The elbow of a small robot turns in a fork, and this is the fork's removable left side: it carries the elbow's support bearing, passes the cables into the elbow and houses them on their way up. Take the elbow axis and the cheek's inner face as datum: the 70 × 90 × 10 bearing stands from 0.8 to 10.8 mm inward with its inner ring on the cheek, the elbow's face turns 1.5 mm inward, and a plastic cover closes the outside at 23.5 mm. The upper arm's flat flank, about 120 mm deep, lies in the datum plane from 124 mm below the axis downward, with a cable window of 39 × 57 mm centred 23.5 mm behind and 176.5 mm below the axis. The bearing brings up to about 2 kN radially, a stop buffer on an M8 screw 66.5 mm from the axis, 8.8° rearward of straight down, 1.9 kN from the elbow's drive and about 17 kN when the forearm runs into it at speed, which the bearing then matches the opposite way, and 1,500 are needed yearly. In the tray, 13.5 mm outward, two M4 screws 14 mm apart hold a cable strip, centred 31 mm behind and 91 mm below the axis, and one M4 screw 12 mm ahead of the axis and 114 mm below it holds the ring of the earth wires.

Bearing seat, cable tray and cover rim in one piece suggest a casting. Gravity die casting in A356 suits 1,500 a year, and a tray open toward the cover leaves a two-part die without a loose core.

The inner wall is 8 mm thick and the sides about 4.5 mm. The trunnion is milled to 70.01 mm for the bearing and cored to 58 mm for the cables, which leaves 6 mm of metal. Its shoulder stands 0.8 mm proud and is 76 mm across, so it touches only the inner ring.

Six M5 screws clamp the foot to the flank. Two 10 H7 dowel holes 76 mm apart line the bearing up with the fork's other side, and two M5 jacking threads push the cheek off them. The buffer's M8 screw is held in steel, because a thread in the casting is too weak for a run into the stop at speed: 17 kN at 6.75 mm from the inner face make 115 N m, which would press the edge of a loose 13 mm spacer under the screw's head into the casting with over 600 MPa, and A356 yields at about 200. The screw could lean over or break. The buffer's designer is therefore asked for a spacer, 13 mm across and 4 mm high, in one piece with a hardened steel plate, 56 × 28 × 6 mm with round ends. The plate is let closely and flush into the inner face, its length square to the line from the elbow axis, over a boss of 64 × 36 mm that makes the wall 12.5 mm thick. The buffer's screw has 10 mm of thread in steel and ends in a 9 mm hole through the boss, and a countersunk M6 × 12 screw 18 mm to each side holds the plate in 6.5 mm of casting. The recess's end takes the 17 kN with about 100 MPa. The tilting moment, 17 kN × 9.75 mm = 166 N m, pulls the far M6 screw with about 6 kN, half of what its thread bears, and presses the casting under the plate with well under 100 MPa.

The same blow, which the bearing returns, twists the cheek on the flank with 17 kN × 66.5 mm = 1,130 N m. The M5 screws hold about 430 N m by friction; the rest puts 9 kN on each dowel. A 6 mm dowel in 5 mm of casting would press it with about 300 MPa, again too much. The dowels are therefore 10 mm thick and pass through the whole 8 mm wall, which brings this to about 130 MPa. The upper arm's designer is asked for bosses 20 mm across, into which these dowels, 18 mm long, are pressed 10 mm deep. Seats, recess, inner face and rim are milled; the rest stays as cast and is painted.

The model, in build123d:

```python
"""Arm cheek. The elbow axis runs along y at x = 0, z = 300; the inner face lies at y = -70.5, with the cover toward -y. +x is rearward, +z up."""

from functools import cache
from math import acos, atan2, cos, degrees, dist, radians, sin, tan
from typing import NamedTuple
from build123d import *

ARM_LENGTH = 300
ARM_HALF = 70.5
ARM_SEAM = 94
CHEEK_R, CHEEK_LOBE = 58, (24, 145, 60)
DRAFT = tan(radians(1))
STOCK = 2
LEAD_IN = 0.5
Y = Vector(0, 1, 0)
Z = Vector(0, 0, 1)


def polar(r, angle, centre=(0, 0)):
    return centre[0] + r * cos(radians(angle)), centre[1] + r * sin(radians(angle))


def side(y):
    """The side view (x, z) at y."""
    return Plane.XZ.offset(-y)


def level(z):
    """The plan (x, y) at z."""
    return Plane.XY.offset(z)


def on(plane, spots):
    return [plane.from_local_coords(spot) for spot in spots]


def oblong(u0, v0, u1, v1, r=0):
    return [(u0, v0, r), (u1, v0, r), (u1, v1, r), (u0, v1, r)]


def traced(runs):
    """The face inside a chain of corners (one point) and arcs (three points)."""
    with BuildSketch() as sketch:
        with BuildLine():
            for run, following in zip(runs, runs[1:] + runs[:1]):
                if len(run) == 3:
                    ThreePointArc(*run)
                if (Vector(run[-1]) - Vector(following[0])).length > 1e-6:
                    Line(run[-1], following[0])
        make_face()
    return sketch.sketch.face()


def rounded(corners, inset=0):
    """An anticlockwise polygon of (u, v) or (u, v, radius), drawn in by inset."""
    runs = []
    for before, corner, after in zip(corners[-1:] + corners[:-1], corners, corners[1:] + corners[:1]):
        point = Vector(corner[:2])
        back, ahead = (Vector(before[:2]) - point).normalized(), (Vector(after[:2]) - point).normalized()
        half, middle = acos(back.dot(ahead)) / 2, (back + ahead).normalized()
        convex = 1 if ahead.cross(back).Z > 0 else -1
        point += middle * convex * inset / sin(half)
        if len(corner) == 2 or not corner[2]:
            runs.append([point])
            continue
        r = max(corner[2] - convex * inset, 0.5)
        runs.append([point + back * r / tan(half), point + middle * (r / sin(half) - r), point + ahead * r / tan(half)])
    return traced(runs)


def banded(circles, inset=0):
    """The outline of a band laid anticlockwise round circles (u, v, r); a negative radius is a hollow."""
    normals = [degrees(atan2(b[1] - a[1], b[0] - a[0]) - acos((a[2] - b[2]) / dist(a[:2], b[:2]))) for a, b in zip(circles, circles[1:] + circles[:1])]
    runs = []
    for (u, v, r), start, end in zip(circles, normals[-1:] + normals[:-1], normals):
        sweep = (end - start) % 360 if r > 0 else -((start - end) % 360)
        runs.append([polar(r - inset, start + sweep * f, (u, v)) for f in (0, 0.5, 1)])
    return traced(runs)


def lofted(plane, layers, ruled=True):
    """A loft through (position, face) layers on parallel planes."""
    with BuildPart() as body:
        loft([plane(at) * face for at, face in layers], ruled=ruled)
    return body.part


def slab(plane, face, start, end):
    with BuildPart() as body:
        extrude(plane(start) * face, amount=abs(end - start), dir=(plane(end).origin - plane(start).origin).normalized())
    return body.part


def turned(profile, at=(0, 0, 0), way=Z):
    """A revolve of (radius, height) or (radius, height, fillet) about an axis."""
    with BuildPart() as body:
        revolve(Plane.XZ * rounded(profile), Axis.Z)
    return Plane(at, z_dir=way).location * body.part


def peg(at, way, r, length, taper=0):
    return turned([(0, 0), (r, 0), (r - taper * length, length), (0, length)], at, way)


def remove(*shapes):
    add(shapes, mode=Mode.SUBTRACT)


PITCH = {3: 0.5, 4: 0.7, 5: 0.8, 6: 1, 8: 1.25, 10: 1, 12: 1.75}  # M10 is the fine thread
TAP_DRILL = {3: 2.5, 4: 3.3, 5: 4.2, 6: 5, 8: 6.8, 10: 9, 12: 10.2}
CLEARANCE = {3: 3.4, 4: 4.5, 5: 5.5, 6: 6.6}
CAP_HEAD = {3: (5.5, 2.5), 4: (7, 3), 5: (8.5, 4), 6: (10, 5), 8: (13, 6)}
WASHER = {4: (4.3, 9, 0.8), 5: (5.3, 10, 1), 6: (6.4, 12, 1.6), 8: (8.4, 23, 4)}  # M8: DIN 6340, hardened
SUNK_HEAD = 2.24
DRILL_POINT = 140


class Drilled(NamedTuple):
    """Holes that open toward way. depth is that of the full diameter."""
    points: list
    way: Vector
    d: float
    depth: float
    tap: int = 0
    thread: float = 0
    sink: float = 0
    flat: bool = False
    ream: bool = False

    def tools(self):
        r, top = self.d / 2, max(self.tap, self.d) / 2
        mouth = [(top, top - self.sink / 2), (self.sink / 2 + 0.5, 0.5)] if self.sink else [(top, 0.5)]
        if self.ream:
            foot = [(r - 0.1, -self.depth - 1), (r - 0.1, -self.depth), (r, -self.depth)]
        else:
            foot = [(r, -self.depth)] + ([(r, -self.thread), (top, -self.thread)] if self.tap else [])
        tip = foot[0][1] - (0 if self.flat else foot[0][0] / tan(radians(DRILL_POINT / 2)))
        tool = turned([(0, tip), *foot, *mouth, (0, 0.5)])
        return [Plane(point, z_dir=self.way).location * tool for point in self.points]


class Bored(NamedTuple):
    """A round seat or spot face, cut from the cored diameter out to d, or round an island. A fit has a lead-in."""
    at: tuple
    way: Vector
    d: float
    depth: float
    cored: float = 0
    island: float = 0
    fit: bool = False

    def tools(self):
        r, hub = self.d / 2, self.island / 2 or max(self.cored / 2 - 20, 0)
        outer = [(r, -LEAD_IN), (r + LEAD_IN, 0)] if self.fit and not self.island else [(r, 0)]
        inner = [(hub - LEAD_IN, 0), (hub, -LEAD_IN)] if self.fit and self.island else [(hub, 0)]
        return [turned([(hub, -self.depth), (r, -self.depth), *outer, *inner], self.at, self.way)]


class Grooved(NamedTuple):
    """A retaining ring's groove in a bore; at is its inner wall."""
    at: tuple
    way: Vector
    d: float
    width: float

    def tools(self):
        return [peg(self.at, self.way, self.d / 2, self.width)]


class Milled(NamedTuple):
    """A pocket or face: all of the outline that stands above the floor plane, toward way."""
    floor: Plane
    way: Vector
    outline: Face
    depth: float
    facing: bool = False

    def tools(self):
        return [Solid.extrude(self.floor * self.outline, self.way * self.depth)]


class Chamfered(NamedTuple):
    """A lead-in on the straight edge between a face toward way and a wall toward out; at is the edge's middle."""
    at: Vector
    way: Vector
    out: Vector
    length: float
    size: float

    def tools(self):
        section = Plane(self.at, x_dir=self.out, z_dir=self.out.cross(self.way))
        return [slab(section.offset, rounded([(0, -self.size), (0, 0), (-self.size, 0)]), -self.length / 2, self.length / 2)]


def faced(floor, way, *limits, depth=STOCK + 1):
    return Milled(floor, way, rounded(oblong(*limits)), depth, True)


def threaded(points, way, size, length, through=False):
    thread = length + (2 if through else 1.5) * PITCH[size]
    return Drilled(points, way, TAP_DRILL[size], thread + 2 * PITCH[size], size, thread)


def dowelled(points, way, d, depth):
    return Drilled(points, way, d, depth, sink=d + 0.6, ream=True)


def gate_relief(gate, way, out):
    """A shallow scallop in a seam's edge, which clears the stub of the cover's gate"""
    d, reach, depth = 32, 1.8, 0.6
    return Bored(Vector(gate) + out * (d / 2 - reach), way, d, depth)


class Screws(NamedTuple):
    """Screws whose heads lie at points, toward way, and clamp grip."""
    points: list
    way: Vector
    size: int
    length: int
    grip: float
    head: str = "Cap"
    washer: bool = False

    @property
    def lift(self):
        return WASHER[self.size][2] if self.washer else 0

    def below(self, depth):
        return [Vector(point) - self.way * depth for point in self.points]

    def clear(self, depth=0, skip=0):
        sink = SUNK_HEAD * self.size if self.head == "Countersunk" and not skip else 0
        return Drilled(self.below(skip), self.way, CLEARANCE[self.size], (depth or self.grip) + 0.5, sink=sink)

    def clear_from_behind(self):
        return Drilled(self.below(self.grip), -self.way, CLEARANCE[self.size], self.grip + STOCK + 0.5)

    def spot(self, depth, d=0):
        return Drilled(self.below(-depth), self.way, d or (WASHER[self.size][1] if self.washer else CAP_HEAD[self.size][0]) + 1, depth, flat=True)

    def tapped(self, through=0):
        return threaded(self.below(self.grip), self.way, self.size, through or self.length - self.grip - self.lift, bool(through))

    def tapped_from_behind(self, wall):
        return threaded(self.below(self.grip + wall), -self.way, self.size, wall, True)

    def moved(self, place):
        return self._replace(points=[(place * Pos(point)).position for point in self.points], way=(place * Pos(self.way)).position - place.position)


def earth_screw(at, way):
    """It holds a link's bonding ring and nothing else, on a face that is masked from the paint"""
    return Screws([Vector(at)], way, 4, 8, 0, washer=True)


def machine(cuts):
    """Faces and pockets, then bores and their grooves, then holes and chamfers."""
    for kind in (Milled, Bored, Grooved, Drilled, Chamfered):
        if tools := [tool for cut in cuts if isinstance(cut, kind) for tool in cut.tools()]:
            add(tools, mode=Mode.SUBTRACT)


def frame(at, x, z):
    return Plane(at, x_dir=x, z_dir=z).location


PRESS = 0.01
CHEEK_SHOULDER = 0.8  # from a cheek's inner face to its support bearing
BEARINGS = {"686": (6, 13, 5), "688": (8, 16, 5), "628": (8, 24, 8), "6902": (15, 28, 7), "6004": (20, 42, 12), "6806": (30, 42, 7),
            "6706": (30, 37, 4), "6707": (35, 44, 5), "6811": (55, 72, 9), "6814": (70, 90, 10), "6818": (90, 115, 13)}


def cheek(inset=0, waist=0):
    """An upper arm cheek, hollow on its front edge."""
    x, z, _ = CHEEK_LOBE
    middle, slant = (x / 2, (z + ARM_LENGTH) / 2), degrees(atan2(x, ARM_LENGTH - z))
    return banded([(0, ARM_LENGTH, CHEEK_R), (*polar(255 - waist, 180 + slant, middle), -200), CHEEK_LOBE], inset)


@cache
def arm_cheek_outer():
    return lofted(side, [(STOCK - ARM_HALF, cheek(0.5, 5)), (-82, cheek(0.2)), (-ARM_SEAM - STOCK, cheek(-0.1))])


STRIP_SCREWS = Screws(on(level(2), [(-7, 17), (7, 17)]), Z, 4, 8, 2)


def hub(place, stage, r):
    """The cast boss round an input shaft's bearings."""
    return place * peg((0, 0, stage.rear), Z, r, stage.mouth - stage.rear + STOCK)


def trunnion_core(at, r, length):
    """The harness's way through a trunnion, flared at both ends."""
    return turned([(0, -length), (r + 6, -length), (r, 6 - length, 8), (r, -4, 4), (r + 1.5, 0), (0, 0)], at, Y)


def trunnion_cuts(centre, face, bearing, limits):
    """A cheek's inner face, and on it the shoulder and seat of the support bearing."""
    d, _, width = BEARINGS[bearing]
    at = Vector(centre[0], face + CHEEK_SHOULDER + width, centre[1])
    plate = rounded(oblong(*limits, 11)) - Pos(*centre) * Face(Wire.make_circle(d / 2 + 3))
    return [Bored(at + Y * STOCK, Y, d + 12, STOCK, cored=d - 14), Milled(side(face), Y, plate.face(), 3),
            Bored(at, Y, d + 48, width + CHEEK_SHOULDER, island=d + 6), Bored(at, Y, d + 44, width, island=d + PRESS, fit=True)]


def earth_boss(screw):
    return peg(screw.below(-STOCK)[0], -screw.way, 5.5, 12, -2 * DRAFT)


def boss_cuts(screws):
    return [Drilled(screws.below(screws.grip - STOCK), screws.way, 12, STOCK, flat=True), screws.tapped()]


CHEEK_SLANT = degrees(atan2(CHEEK_LOBE[0], ARM_LENGTH - CHEEK_LOBE[1]))
CHEEK_SCREW_SPOTS = [polar(r - 5.5, CHEEK_SLANT + turn, (x, z)) for x, z, r, turns in ((0, ARM_LENGTH, CHEEK_R, (0, 180)), (*CHEEK_LOBE, (10, 168))) for turn in turns]
ARM_COVER_SCREWS = {s: Screws(on(side(s * (ARM_SEAM + 3.5)), CHEEK_SCREW_SPOTS), Y * s, 4, 10, 3.5) for s in (1, -1)}
ARM_GATES = {s: gate_relief((CHEEK_LOBE[0], s * ARM_SEAM, CHEEK_LOBE[1] - CHEEK_LOBE[2]), Y * s, -Z) for s in (1, -1)}
ARM_CHEEK_SCREWS = Screws(on(side(-ARM_HALF - 7), [(-19, 128), (-7, 110), (54, 109), (68, 128), (62, 162), (20, 165)]), -Y, 5, 20, 7, washer=True)
ARM_DOWELS = on(side(-ARM_HALF), [(-6, 149), (70, 145)])
ARM_WINDOW = oblong(4, 95, 43, 152, 16)
DOWN_CHEEK = Vector(sin(radians(CHEEK_SLANT)), 0, -cos(radians(CHEEK_SLANT)))
ARM_STRIP_AT = frame(Vector(0, -84, ARM_LENGTH) + DOWN_CHEEK * 95, DOWN_CHEEK, -Y)
ARM_JACKS = on(side(-ARM_HALF), [(-17, 141), (55, 140)])
J3_BUMPER_R = 66.5
J3_BUMPER_BOSS = 12.5
J3_BUMPER_AT = frame((0, -ARM_HALF, ARM_LENGTH), DOWN_CHEEK, Y)
J3_BUMPER_SCREW = Screws([Vector(J3_BUMPER_R, 0, 4)], Z, 8, 16, 4).moved(J3_BUMPER_AT)
J3_BUMPER_PLATE, J3_BUMPER_RECESS = [(J3_BUMPER_R, -14, 14), (J3_BUMPER_R, 14, 14)], 6  # round ends and thickness of the steel plate that holds the buffer's screw
J3_BUMPER_PLATE_SCREWS = Screws(on(level(0), [(J3_BUMPER_R, -18), (J3_BUMPER_R, 18)]), Z, 6, 12, J3_BUMPER_RECESS, "Countersunk").moved(J3_BUMPER_AT)
ARM_EARTH_SCREW = earth_screw((-12, -84, 186), -Y)


@cache
def arm_cheek_blank():
    return arm_cheek_outer() + peg((0, -ARM_HALF, ARM_LENGTH), Y, 39.5, 10 + CHEEK_SHOULDER + STOCK, 2 * DRAFT)


@cache
def arm_cheek_room():
    """The cable room of the left cheek"""
    floor = -ARM_HALF - 8
    with BuildPart() as room:
        add(lofted(side, [(floor, cheek(4.8, 1)), (-ARM_SEAM - STOCK, cheek(4.2))]))
        remove(*[peg(p, Y, 6, 30, -2 * DRAFT) for p in ARM_COVER_SCREWS[-1].points])
        remove(*[peg(p - Y * STOCK, Y, 5, 20, -2 * DRAFT) for p in STRIP_SCREWS.moved(ARM_STRIP_AT).below(2)])
        # The boss under the buffer's plate runs into the cable strip's nearer boss
        remove(lofted(Plane(J3_BUMPER_AT).offset, [(-J3_BUMPER_BOSS, banded(J3_BUMPER_PLATE, -4)), (10 - J3_BUMPER_BOSS, banded(J3_BUMPER_PLATE, -8))]))
        remove(earth_boss(ARM_EARTH_SCREW))
        add(trunnion_core((0, 10 + CHEEK_SHOULDER + STOCK - ARM_HALF, ARM_LENGTH), 29, 22))
        add(lofted(side, [(floor - 1, rounded(ARM_WINDOW, -0.5)), (STOCK - ARM_HALF, rounded(ARM_WINDOW))]))
    return room.part


ARM_CHEEK_CUTS = [
    faced(side(-ARM_SEAM), -Y, -64, 80, 90, 364), ARM_GATES[-1], ARM_COVER_SCREWS[-1].tapped(), ARM_CHEEK_SCREWS.spot(1), *boss_cuts(STRIP_SCREWS.moved(ARM_STRIP_AT)),
    *trunnion_cuts((0, ARM_LENGTH), -ARM_HALF, "6814", (-64, 80, 90, 364)), ARM_CHEEK_SCREWS.clear_from_behind(), dowelled(ARM_DOWELS, Y, 10, 9),  # through the wall
    Milled(Plane(J3_BUMPER_AT).offset(-J3_BUMPER_RECESS), Y, banded(J3_BUMPER_PLATE, -0.01), J3_BUMPER_RECESS + STOCK + 1),  # a close fit for the plate
    J3_BUMPER_PLATE_SCREWS.tapped(J3_BUMPER_BOSS - J3_BUMPER_RECESS),
    Drilled(J3_BUMPER_SCREW.below(J3_BUMPER_SCREW.grip + J3_BUMPER_RECESS), Y, 9, J3_BUMPER_BOSS - J3_BUMPER_RECESS + 0.5),  # clears the end of the buffer's screw
    threaded(ARM_JACKS, Y, 5, 8, True), *boss_cuts(ARM_EARTH_SCREW),
]
outer = arm_cheek_blank()
room = arm_cheek_room()
cuts = ARM_CHEEK_CUTS

with BuildPart() as piece:
    add(outer)
    add(room, mode=Mode.SUBTRACT)
    machine(cuts)

result = piece.part
```
